Two diving planes, one on each side of a model submarine's tail, must turn together although a 15 mm water pipe runs between them. Design the piece that joins their shafts and takes the drive.

The datum is where the pivot line crosses the pipe's axis at right angles. Each shaft is 1.5 mm across and ends 8.7 mm from the datum. It has a forward-facing flat, 0.45 mm off its axis and 2.2 mm long, centred at 10.6 mm. Hull bosses stand at 12.9 mm on both sides.

The drive acts on a pin 11 mm straight above the pivot line, fixed by an M1.6 screw from inboard. The pin's foot rests on a face 8.2 mm to starboard. Travel is ±25°, and a stalled drive gives up to 0.11 N m.

At rest, keep within 6 mm ahead of the pivot, 15 mm above and 15 mm below. Pool water; ten a year.

The shafts can't meet through the pipe, so the yoke goes round underneath it. Its arch has an inner radius of 10.2 mm and is 3.5 mm thick. At 25° its edge comes to 10.2 cos 25° − 1.75 sin 25° = 8.5 mm from the pipe's axis, 1.0 mm clear.

At the bottom the arch is 2.0 × 3.5 mm. If one plane takes the whole 0.11 N m, that section sees about 33 MPa in torsion. This suits 6061-T6, milled from a block and anodised against pool water.

Each hub has a 1.55 mm bore and a blind M2 hole from the front. The set screw presses the shaft's flat, and the bore supports the shaft on both sides of the screw. Small drain holes lead inward from the bores. The hubs run from 8.2 to 12.6 mm, 0.7 mm from the pipe and 0.3 mm from the bosses. A 3.2 mm thick horn on the starboard hub is tapped M1.6 at 11 mm.

The part in CadQuery (millimetres):

```python
"""Planes yoke."""

from math import radians, tan
import cadquery as cq

M2_PITCH = 0.4
M2_CORE = 1.6
SET_SCREW = (2, 4)
PLANES_HORN_R = 11
PIN_THREAD = 1.6
STUB_FLAT = 0.45
STUB_IN = 8.7
YOKE_T, YOKE_HUB_H, YOKE_HUB_W, YOKE_IN, YOKE_OUT = 3.5, 4.6, 4.4, 8.2, 12.6
YOKE_BORE_R, YOKE_CROWN, YOKE_FILLET, HORN_T = 10.2, 12.2, 1.1, 3.2
YOKE_HOLE, YOKE_COUNTERSINK, YOKE_DRAIN, YOKE_SCREW = 1.55, 2.15, 1, 10.6
YOKE_THREAD = YOKE_HUB_H - STUB_FLAT + 1.5 * M2_PITCH
PLANES_YOKE = (PLANES_HORN_R, YOKE_IN, YOKE_OUT, 0, 10)
SIDES = (1, -1)


def drill_point(diameter, tip_from, direction):
    return cq.Solid.makeCone(
        diameter / 2, 0.1, (diameter / 2 - 0.1) / tan(radians(59)), cq.Vector(*tip_from), cq.Vector(*direction)
    )


def yoke_outline(horn_r, horn_from, top, shift, corner):
    """The arch lies on -X, round the duct; the horn stands out from the +Y hub toward +X."""
    reach = horn_r + YOKE_HUB_W / 2
    crown = YOKE_CROWN + shift
    outline = (
        cq.Workplane("XY")
        .rect(2 * crown, 2 * YOKE_OUT)
        .extrude(YOKE_T / 2, both=True)
        .edges("|Z")
        .fillet(corner)
        .moveTo(-shift, 0)
        .circle(YOKE_BORE_R)
        .cutThruAll()
        .cut(cq.Workplane("XY").box(2 * crown, 3 * YOKE_OUT, 2 * YOKE_T).translate((crown, 0, 0)))
    )
    for start, end in ((YOKE_IN, top), (-YOKE_OUT, -YOKE_IN)):
        outline = outline.union(
            cq.Workplane("XY").box(YOKE_HUB_W, end - start, YOKE_T).translate((0, (start + end) / 2, 0))
        )
    horn = cq.Workplane("XY").box(reach, HORN_T, YOKE_T).translate((reach / 2, horn_from + HORN_T / 2, 0))
    return (
        outline.union(horn)
        .edges("|Z")
        .filter(
            lambda e: abs(abs(e.Center().x) - YOKE_HUB_W / 2) < 0.01
            and YOKE_IN + 0.1 < abs(e.Center().y) < YOKE_OUT - 0.1
        )
        .fillet(YOKE_FILLET)
    )


def yoke(horn_r, horn_from, top, shift, corner):
    """It ties two stub shafts together on the pivot Y; the set screws enter from +Z, and press each stub into a metal seat on both sides of the screw."""
    part = yoke_outline(horn_r, horn_from, top, shift, corner)
    for start, end in ((YOKE_IN, top), (-YOKE_OUT, -YOKE_IN)):
        part = part.union(
            cq.Workplane("XY")
            .box(YOKE_HUB_W, end - start, YOKE_HUB_H, centered=(True, True, False))
            .translate((0, (start + end) / 2, 0))
        )
    for end, side in ((top, 1), (-YOKE_OUT, -1)):  # the stubs stop in the drill's point, which drains inward
        hub_end = cq.Workplane(cq.Plane(origin=(0, end, 0), xDir=(1, 0, 0), normal=(0, side, 0)))
        part = (
            part.copyWorkplane(hub_end)
            .pushPoints([(0, 0)])
            .cskHole(YOKE_HOLE, YOKE_COUNTERSINK, 90, abs(end) - STUB_IN)
            .pushPoints([(0, 0)])
            .hole(YOKE_DRAIN, abs(end) - YOKE_IN)
            .cut(cq.Workplane(obj=drill_point(YOKE_HOLE, (0, side * STUB_IN, 0), (0, -side, 0))))
        )
    part = part.cut(
        cq.Workplane("XZ", origin=(horn_r, 0, 0)).circle(PIN_THREAD / 2).extrude(2 * YOKE_OUT, both=True)
    )
    part = (  # M2, blind
        part.copyWorkplane(cq.Workplane("XY", origin=(0, 0, YOKE_HUB_H)))
        .pushPoints([(0, side * YOKE_SCREW) for side in SIDES])
        .cboreHole(M2_CORE, SET_SCREW[0], YOKE_THREAD, YOKE_THREAD + 1.5 * M2_PITCH)
    )
    for side in SIDES:
        tip_from = (0, side * YOKE_SCREW, YOKE_HUB_H - YOKE_THREAD - 1.5 * M2_PITCH)
        part = part.cut(cq.Workplane(obj=drill_point(M2_CORE, tip_from, (0, 0, -1))))
    return part


result = yoke(*PLANES_YOKE)
```
